Design the part that keeps the windings of a small 48 V fan motor off its iron core; the same part goes on both ends, so 100,000 are needed a year. The core is 14 mm high, with four 9 mm teeth and slots between radii of 16.5 and 25 mm that open outward by 3 mm. Each tooth is machine-wound with 190 turns of 0.3 mm wire, building up 4.5 mm. Measured from the core's end face, a 1.2 mm circuit board lies at 6 mm and has a 2.2 mm locating hole 16.5 mm from the axis, in line with one tooth. Four 1 mm terminal pins stand midway between the teeth at a radius of 17.4 mm, gripped over 3 mm and seated at 4 mm. The rotor leaves 9.5 mm above the core. Surroundings reach 65 °C and are damp.

Glass-filled, flame-retardant PBT suits the heat of the windings and the soldering of the pins. It is injection-moulded, parted at the face that lies on the core.

Liners reach 6.7 mm down into each slot, so the two parts nearly meet in the middle of the 14 mm core. Their walls are 1 mm at the top and taper to just under 0.9 mm, which gives draft on both sides. A slit in each liner follows the slot's mouth and lets the wire in.

A 1.2 mm end plate covers the iron under the coils. An inner collar and four outer guards, 6 mm high, hold the coil heads in place and carry the board. Four bosses, 4 mm high, have 0.99 mm holes that grip the pins; the collar is notched above them for the wire ends.

A single peg, 7.7 mm high, enters the board's hole, so the board goes on one way only. At the rotor end it still clears by 1.8 mm.

The part in CadQuery (millimetres):

```python
"""Insulator. z = 0 lies on the stack; the slot liners go down into it, the coil guards stand up."""

import math

import cadquery as cq

POLES = 4
SHEETS = 28
SHEET_T = 0.5
SHOE_R = 25
YOKE_R = 16.5
TOOTH_W = 9
SLOT_MOUTH = 3
LINER, LINER_PLAY, END_PLATE, GUARD_H, COIL_BUILD = 1.1, 0.1, 1.2, 6, 4.5
PIN_D = 1
PIN_R = 17.4
PIN_GRIP = 3
BOSS_H = 4
PEG_R = 16.5
PEG_D = 1.8
BOARD_T = 1.2
PIN_ANGLES = [360 / POLES * (k + 0.5) for k in range(POLES)]


def turned(*corners):
    """An outline in (r, z), revolved about the axis."""
    return cq.Workplane("XZ").polyline(corners).close().revolve(360, (0, 0, 0), (0, 1, 0))


def slot(inset=0.0, corner=0.8):
    """The winding slot between the teeth on +x and +y."""
    middle = TOOTH_W / 2 + inset + SHOE_R / 2
    return (
        cq.Sketch()
        .circle(SHOE_R - inset)
        .circle(YOKE_R + inset, mode="s")
        .push([(middle, middle)])
        .rect(SHOE_R, SHOE_R, mode="i")
        .reset()
        .vertices()
        .fillet(corner)
        .reset()
    )


def plug(inset, corner, taper):
    """The slot drawn down into the stack; a positive taper narrows it."""
    draw = reach * math.tan(math.radians(taper))
    bottom = slot(inset + draw, corner - draw).moved(cq.Location((0, 0, -reach)))
    return cq.Workplane("XY").placeSketch(slot(inset, corner), bottom).loft(ruled=True)


def around(body, start=0):
    """One copy of a body per pole, the first turned by the start angle."""
    return cq.Workplane("XY").newObject(
        [body.val().rotate((0, 0, 0), (0, 0, 1), start + 360 / POLES * k) for k in range(POLES)]
    )


collar, guard, wall, reach = YOKE_R + LINER, SHOE_R - LINER, 1.3, SHEETS * SHEET_T / 2 - 0.3

liner = plug(LINER_PLAY, 0.8, 0.55).cut(plug(LINER, 0.4, -0.55))

guards = (
    cq.Workplane("XY")
    .polarArray(SHOE_R, 0, 360, POLES)
    .rect(10, TOOTH_W + 2 * COIL_BUILD)
    .extrude(GUARD_H, taper=1)
    .intersect(
        turned((guard, END_PLATE), (guard + wall, END_PLATE), (guard + wall - 0.1, GUARD_H), (guard + 0.1, GUARD_H))
    )
)

window = cq.Workplane("XY").placeSketch(slot(LINER, 0.4)).extrude(END_PLATE)
insulator = (
    cq.Workplane("XY")
    .circle(guard + wall)
    .circle(collar - wall)
    .extrude(END_PLATE)
    .cut(around(window))
    .union(around(liner))
    .union(guards)
    .union(
        turned((collar - wall, END_PLATE), (collar, END_PLATE), (collar - 0.1, GUARD_H), (collar - wall + 0.1, GUARD_H))
    )
)

# The slot mouths widen towards the bottom
top = (SLOT_MOUTH - 0.4) / 2
bottom = top + (reach + END_PLATE) * math.tan(math.radians(0.6))
mouth = (
    cq.Workplane("YZ", origin=(SHOE_R - 3, 0, 0))
    .polyline([(-top, END_PLATE), (top, END_PLATE), (bottom, -reach), (-bottom, -reach)])
    .close()
    .extrude(6)
)
insulator = insulator.cut(around(mouth, PIN_ANGLES[0]))

# Bosses for the terminal pins, in notches of the collar
boss = cq.Workplane(obj=cq.Solid.makeCone(1.55, 1.45, BOSS_H, cq.Vector(PIN_R, 0, 0)))
notch = cq.Workplane("XY", origin=(PIN_R, 0, BOSS_H)).box(6, 6, GUARD_H, centered=(True, True, False))
pin_hole = (
    cq.Workplane("XY", origin=(PIN_R, 0, BOSS_H - PIN_GRIP - 0.2))
    .circle((PIN_D - 0.01) / 2)
    .extrude(BOSS_H)
)
insulator = (
    insulator.union(around(boss, PIN_ANGLES[0]))
    .cut(around(notch, PIN_ANGLES[0]))
    .cut(around(pin_hole, PIN_ANGLES[0]))
)

# One peg marks the first coil, and lets the board go on one way only
peg = cq.Solid.makeCone(PEG_D / 2 + 0.15, PEG_D / 2, GUARD_H + BOARD_T + 0.5, cq.Vector(PEG_R, 0, 0))
insulator = insulator.union(cq.Workplane(obj=peg))

result = insulator
```
